- Right steel side of a drive tray: carries, clamps and earths the drive.
- Datum: under the middle of the drive's front face; x right, y back, z up, in mm.
- Drive: side up to x 50.93, base z 0.46, end y 147, 7.5 N. Its 6-32 screws, with 82° heads, sit at y 16.9 and 118.5, z 6.81.
- Front frame: rear face y −3.9; 2.2 screws at x/z 48.5/2.75, 48.5/22.75, 33.2/4.2. It pushes rearward with 16 N.
- Plastic rail outside, from x 51.61, 3 thick; its 1.8 studs come through at y 9.5, 63 and 126.5, z 5.6.
- Bay wall: x 54.9. The tray must not rattle.
- Contact board, 7.5 x 10.6 x 0.8: centre x 47.75, z 15.7, rear face y 149.06. Its cable, 0.3 thick, comes along the outside at z 14.2.
- Stamping limit 80 t; 200,000 a year.

The side must conduct, spring and fit in under 1 mm beside the drive. It is stamped from 0.46 mm half-hard stainless; I estimate about 70 t.

The wall's inner face stands at x 51.15, which leaves 0.2 mm to the widest drive. A ledge under the drive runs forward to a screwed foot, so it braces the side against the front frame, and the wall's flange takes the other two screws.

Two bowed springs, 3 mm wide, are lanced from the wall and stand 1.1 mm proud of the rail. The bay wall presses them in by 0.8 mm, which stops the rattle.

The drive's screw holes are coined to 82°, so the heads clamp on bare metal. Dimples 0.8 mm deep sink the rail studs' heads clear of the drive. Two small bent keys hold the rail's tail at its height.

A rear tab passes 0.3 mm behind the drive. Its end steps out by 0.5 mm, so the cable fits beneath the contact board, and two pegs locate the board.

The part in FreeCAD (millimetres):

```python
"""Right liner."""

import FreeCAD as App
import Part
from FreeCAD import Vector
from math import copysign, cos, radians, sin, tan

SEAT = 51.15  # half width, with room for the film and the widest drive
DRIVE_LENGTH, HOLE_FROM_END, HOLE_PITCH, HOLE_HEIGHT = 147, 28.5, 101.6, 6.35
DRIVE_HOLES = [DRIVE_LENGTH - HOLE_FROM_END - HOLE_PITCH, DRIVE_LENGTH - HOLE_FROM_END]
REAR = -4
HEIGHT = 25.5
MID = HEIGHT / 2
SCREW_HOLE = 2.4
RIGHT_SCREWS, RIGHT_FOOT_SCREW = [(48.5, MID - 10), (48.5, MID + 10)], (33.2, 4.2)
FLEX_T = 0.3
FLEX_ENDS = (42.3, 48.3)
CHANNEL_DEPTH = FLEX_T + 0.2
LINER_T, LINER_R = 0.46, 0.5
LINER_BEND, LINER_OUT = LINER_T + LINER_R, SEAT + LINER_T
HOLE_Z, DRIVE_HOLE_D, SINK_D, SINK_ANGLE = LINER_T + HOLE_HEIGHT, 4.5, 4.9, 82
FOOT_W, FOOT_H = 9, 7.2
LEDGE_Y, LEDGE_R, LEDGE_SET_BACK, RELIEF, RELIEF_Y = 1.2, 1, 49.8, 1.8, (24, 47)
RIGHT_CORNER = 141.5
BOW_ROOTS, BOW_Z, BOW_W, BOW_SLOT, BOW_GAP = (51.5, 112), 5.6, 3, 29, 0.7
BOW_PROUD, BOW_R, BOW_ROOT_R, BOW_TAIL = 1.1, 30, 1, 17
STAKES, STUD_D, DIMPLE_D, DIMPLE_H = [(9.5, BOW_Z), (63, BOW_Z)], 1.8, 3.8, 0.8
REAR_STAKE = (126.5, BOW_Z)  # by the rail's tail
LEDGE_HOLES, LEDGE_HOLE_D = [(45, 55), (45, 120)], 3.5
TAB_Y, TAB_X, TAB_Z = DRIVE_LENGTH + 0.3, 44, (10.4, 21)
STEP_X = FLEX_ENDS[1] + 0.2
STEP_ANGLE = 30
PAD_Y = TAB_Y + LINER_T + CHANNEL_DEPTH
PAD_Z = sum(TAB_Z) / 2
PEG_D = 0.8
PEG_H = 0.25
PEGS = [(TAB_X + 1.35, PAD_Z + way * 3.7) for way in (-1, 1)]


def joggle(rise, angle):
    """The moves that step the liner's strip outward by rise, and the length that they take."""
    across, turn = 2 * LINER_R + LINER_T, radians(angle)
    slope = (rise - across * (1 - cos(turn))) / sin(turn)
    return [(-angle, LINER_R), slope, (angle, LINER_R)], across * sin(turn) + slope * cos(turn)


STEP_BEND, STEP_LENGTH = joggle(CHANNEL_DEPTH, STEP_ANGLE)
TAB_BEND = [(90, LINER_R), SEAT - LINER_R - STEP_X, *STEP_BEND, STEP_X - STEP_LENGTH - TAB_X]
RIGHT_KEYS, KEY_W, KEY_BEND = [(138, 18, 1), (135, 5.7, -1)], 4, [0.5, (-90, LINER_R), 1]  # y, z, up or down from its root
KEY_WINDOW = (KEY_W + 2 * BOW_GAP, 3.3)  # the lower key is lanced from it
SHIELD_T = 0.1
SHIELD_BACK = REAR + SHIELD_T
FLANGE_Y = SHIELD_BACK + LINER_BEND
WALL_FOOT = [(FLANGE_Y, 0.3), (0.2, 0.3), (0.2, 1.6), (LEDGE_Y, 1.6), (LEDGE_Y, LINER_BEND)]
RIGHT_SIDE = dict(
    rail_t=3, bow_angle=16, stakes=[*STAKES, REAR_STAKE],
    ledge=(31.5, RIGHT_CORNER, 143), flange=(38.2, 25.2), screws=RIGHT_SCREWS, foot_screw=RIGHT_FOOT_SCREW,
    wall=WALL_FOOT + [(RIGHT_CORNER, LINER_BEND), (RIGHT_CORNER, 7.5), (144, TAB_Z[0]), (TAB_Y - LINER_R, TAB_Z[0]),
                      (TAB_Y - LINER_R, TAB_Z[1]), (143, TAB_Z[1]), (143, 18), (2, 18), (-1.5, 25.2), (FLANGE_Y, 25.2)])


def at_x(x):
    """Drawing plane along Y and Z that faces +X."""
    return App.Placement(Vector(x, 0, 0), App.Rotation(Vector(1, 1, 1), 120))


def at_y(y):
    """Drawing plane along X and Z that faces -Y."""
    return App.Placement(Vector(0, y, 0), App.Rotation(Vector(1, 0, 0), 90))


def at_z(z):
    """Drawing plane along X and Y that faces +Z."""
    return App.Placement(Vector(0, 0, z), App.Rotation())


def at_points(plane, points, solid):
    """Copies of the solid, stood on the plane at each point."""
    copies = []
    for x, y in points:
        copy = solid.copy()
        copy.Placement = plane * App.Placement(Vector(x, y, 0), App.Rotation())
        copies.append(copy)
    return copies


def plate(plane, points, t):
    """Flat plate with a polygonal outline, raised from the plane."""
    outline = Part.makePolygon([Vector(x, y, 0) for x, y in [*points, points[0]]])
    solid = Part.Face(outline).extrude(Vector(0, 0, t))
    solid.Placement = plane
    return solid


def strip(plane, start, heading, t, moves, width, hand=1):
    """Bent strip along a centre line in the plane; hand -1 bends the other way."""
    (x, y), way = start, radians(heading)

    def sides(x, y, way):
        dx, dy = -sin(way) * t / 2, cos(way) * t / 2
        return Vector(x + dx, y + dy, 0), Vector(x - dx, y - dy, 0)

    def edge(start, mid, end):
        curve = Part.Arc(start, mid, end) if mid else Part.LineSegment(start, end)
        return curve.toShape()

    mids, ends = [], [sides(x, y, way)]
    for move in moves:
        if isinstance(move, tuple):
            turn = radians(hand * move[0])
            r = copysign(move[1] + t / 2, turn)
            cx, cy = x - r * sin(way), y + r * cos(way)
            mid, end = [(cx + r * sin(a), cy - r * cos(a), a) for a in (way + turn / 2, way + turn)]
            mids.append(sides(*mid))
            x, y, way = end
        else:
            x, y = x + move * cos(way), y + move * sin(way)
            mids.append(None)
        ends.append(sides(x, y, way))

    # Out along one side and back along the other
    section = []
    for a, mid, b in zip(ends, mids, ends[1:]):
        section.append(edge(a[0], mid[0] if mid else None, b[0]))
    section.append(edge(ends[-1][0], None, ends[-1][1]))
    for a, mid, b in zip(reversed(ends), reversed(mids), reversed(ends[:-1])):
        section.append(edge(a[1], mid[1] if mid else None, b[1]))
    section.append(edge(ends[0][1], None, ends[0][0]))
    solid = Part.Face(Part.Wire(section)).extrude(Vector(0, 0, width))
    solid.Placement = plane
    return solid


def bow(side):
    """A side spring's section, forward from its root: up a ramp through the rail, over an arc and back into its window."""
    angle = side["bow_angle"]
    rise = side["rail_t"] + BOW_PROUD - (BOW_ROOT_R + BOW_R + LINER_T) * (1 - cos(radians(angle)))
    return [(-angle, BOW_ROOT_R), rise / sin(radians(angle)), (angle + BOW_TAIL, BOW_R)]


def ledge_outline(side):
    """The ledge runs forward to its foot, so that it braces the side against the front frame"""
    (ledge_x, corner_end, ledge_end), tangent = side["ledge"], SEAT - LINER_R
    x0, x1 = (abs(side["foot_screw"][0]) + way * FOOT_W / 2 for way in (-1, 1))
    return [(ledge_x, ledge_end), (ledge_x, 8), (x0, FLANGE_Y + 1), (x0, FLANGE_Y), (x1, FLANGE_Y), (x1, FLANGE_Y + 1), (x1 + 4, LEDGE_Y),
            (tangent, LEDGE_Y), (tangent, corner_end), (LEDGE_SET_BACK, corner_end), (LEDGE_SET_BACK, ledge_end)]


def liner(side):
    """Drawn as a right-hand liner; the blue protective film comes on the strip."""
    (_, corner_end, ledge_end), (flange_x, flange_top), t = side["ledge"], side["flange"], LINER_T
    screws = [(abs(x), z) for x, z in (side["foot_screw"], *side["screws"])]
    x, corner, tangent = SEAT + t / 2, (90, LINER_R), SEAT - LINER_R
    slot_h = BOW_W + 2 * BOW_GAP
    slots = [Part.makeBox(t, BOW_SLOT, slot_h, Vector(SEAT, y - BOW_SLOT, BOW_Z - slot_h / 2)) for y in BOW_ROOTS]
    drive_holes = [(y, HOLE_Z) for y in DRIVE_HOLES]
    sink_h = SINK_D / 2 / tan(radians(SINK_ANGLE / 2))
    sheet = plate(at_x(SEAT), side["wall"], t).cut(slots)
    sheet = sheet.cut(at_points(at_x(SEAT), drive_holes, Part.makeCylinder(DRIVE_HOLE_D / 2, t)))
    sheet = sheet.cut(at_points(at_x(LINER_OUT - sink_h), drive_holes, Part.makeCone(0, SINK_D / 2, sink_h)))
    ledge = plate(at_z(0), ledge_outline(side), t)
    rear_corners = [edge for edge in ledge.Edges
                    if edge.BoundBox.ZLength > t / 2 and edge.BoundBox.YMin > ledge_end - 0.01]
    sheet = sheet.fuse(ledge.makeFillet(LEDGE_R, rear_corners))
    sheet = sheet.fuse(strip(at_y(corner_end), (tangent, t / 2), 0, t, [corner], corner_end - LEDGE_Y))
    sheet = sheet.cut(  # relief at the rail's lower bump
        Part.makeBox(2 * RELIEF, RELIEF_Y[1] - RELIEF_Y[0], 2 * RELIEF, Vector(SEAT - RELIEF, RELIEF_Y[0], -RELIEF)))
    for y in BOW_ROOTS:
        sheet = sheet.fuse(strip(at_z(BOW_Z - BOW_W / 2), (x, y), 270, t, bow(side), BOW_W, hand=-1))
    # Front flange and foot, screwed to the front frame
    sheet = sheet.fuse(
        strip(at_z(WALL_FOOT[0][1]), (x, FLANGE_Y), 270, t, [corner, tangent - flange_x], flange_top - WALL_FOOT[0][1], hand=-1))
    sheet = sheet.fuse(
        strip(at_x(screws[0][0] - FOOT_W / 2), (FLANGE_Y, t / 2), 180, t, [corner, FOOT_H - LINER_BEND], FOOT_W, hand=-1))
    sheet = sheet.cut(at_points(at_y(FLANGE_Y), screws, Part.makeCylinder(SCREW_HOLE / 2, LINER_BEND)))
    # Dimples that sink the rail's stake heads below the seat
    cone = Part.makeCone(DIMPLE_D / 2 + DIMPLE_H, DIMPLE_D / 2, DIMPLE_H)
    outer, inner = (at_points(at_x(face), side["stakes"], cone) for face in (LINER_OUT, SEAT))
    sheet = sheet.fuse(outer).cut(inner)
    return sheet.cut(at_points(at_x(SEAT - 2), side["stakes"], Part.makeCylinder(STUD_D / 2 + 0.1, 4)))


x = SEAT + LINER_T / 2
key_y, key_z = RIGHT_KEYS[1][:2]
sheet = liner(RIGHT_SIDE).cut(
    Part.makeBox(LINER_T, *KEY_WINDOW, Vector(SEAT, key_y - KEY_WINDOW[0] / 2, key_z - KEY_WINDOW[1])))
for y, z, way in RIGHT_KEYS:
    sheet = sheet.fuse(strip(at_y(y + KEY_W / 2), (x, z), way * 90, LINER_T, KEY_BEND, KEY_W, hand=way))
# Rear tab that carries the contact pad
sheet = sheet.fuse(strip(at_z(TAB_Z[0]), (x, TAB_Y - LINER_R), 90, LINER_T, TAB_BEND, TAB_Z[1] - TAB_Z[0]))
# half-sheared pegs
peg = Part.makeCylinder(PEG_D / 2, PEG_H)
sheet = sheet.fuse(at_points(at_y(PAD_Y + PEG_H), PEGS, peg))
sheet = sheet.cut(at_points(at_y(PAD_Y - LINER_T + PEG_H), PEGS, peg))
sheet = sheet.cut(at_points(at_z(-LINER_BEND), LEDGE_HOLES, Part.makeCylinder(LEDGE_HOLE_D / 2, 2 * LINER_BEND)))

result = sheet.removeSplitter()
Part.show(result)
```
